One arm at each end of a 10 mm cross shaft raises and lowers a mower's cutting deck. A 3 mm pin, 18 mm long, crosses the shaft in the arm's middle plane, square to the arm, and turns it. The deck hangs 88 mm from the shaft's axis on a 6 mm shoulder that is 10 mm long. The arm swings from 41° below level to 14° above. A chassis wall stands 5 mm inboard of its middle plane, and a second link runs parallel to it, 32 mm lower. In a stall of the lift the shaft drives each arm with 8 Nm. Wet clippings fly about it all season. With two on every mower, 60,000 are needed a year.

This is a short beam, loaded mainly up and down. I mould it in PA6-GF30 as an I-section 12 mm high, with 2.2 mm flanges and a 2.6 mm web. The ribs stay thin enough to cool evenly, and the mould parts through the web.

Beside the shaft's boss the stall bends it with 7.2 Nm. Over 166 mm³ that is 43 MPa.

The boss is 18 mm across, as long as the pin. The pin presses on 3.9 mm of plastic at each side, with 8,000 / 14 = 570 N on 11.7 mm², or 49 MPa. This is the arm's most loaded spot. The pin's hole is drilled afterwards, since a cored one would need a slide.

Both bosses are 9.6 mm wide. That leaves 0.2 mm to the chassis wall and 0.4 mm of play on the deck's shoulder. The 6.2 mm bore turns freely on it.

CAD program (CadQuery, mm):

```python
"""Lift arm, drawn on its side: Z is the shaft's axis, and Y points up when the arm is level."""

import math
import cadquery as cq


def tan(a):
    return math.tan(math.radians(a))


LINK = 88
LINK_W = 9.6
ARM_BORE = 10.15
PIN_D = 3


def link_bar(bore):
    """A link along -X from its chassis pivot, ribbed on both sides of its web."""
    w = LINK_W / 2
    top = w - 0.6
    rib_top = 3.8 - (w + 1 - top) * tan(1)
    rib_root = 3.8 - (w + 1 - 1.3) * tan(1)
    link = (
        cq.Workplane("YZ")
        .polyline([
            (6, 0), (5.9, top), (rib_top, top), (rib_root, 1.3),
            (-rib_root, 1.3), (-rib_top, top), (-5.9, top), (-6, 0),
        ])
        .mirrorX()
        .extrude(-LINK)
    )
    for x, r in ((0, bore / 2 + 3.9), (-LINK, 6.5)):
        boss = (
            cq.Workplane("XZ", origin=(x, 0, 0))
            .polyline([(0, -w), (r - 0.1, -w), (r, 0), (r - 0.1, w), (0, w)])
            .close()
            .revolve(360, (0, 0), (0, 1))
        )
        link = link.union(boss)
    for x, d in ((0, bore), (-LINK, 6.2)):
        link = link.cut(cq.Workplane("XY", origin=(x, 0, 0)).circle(d / 2).extrude(6, both=True))
    return link


arm = link_bar(ARM_BORE).cut(cq.Workplane("XZ").circle(PIN_D / 2).extrude(10, both=True))

result = arm
```
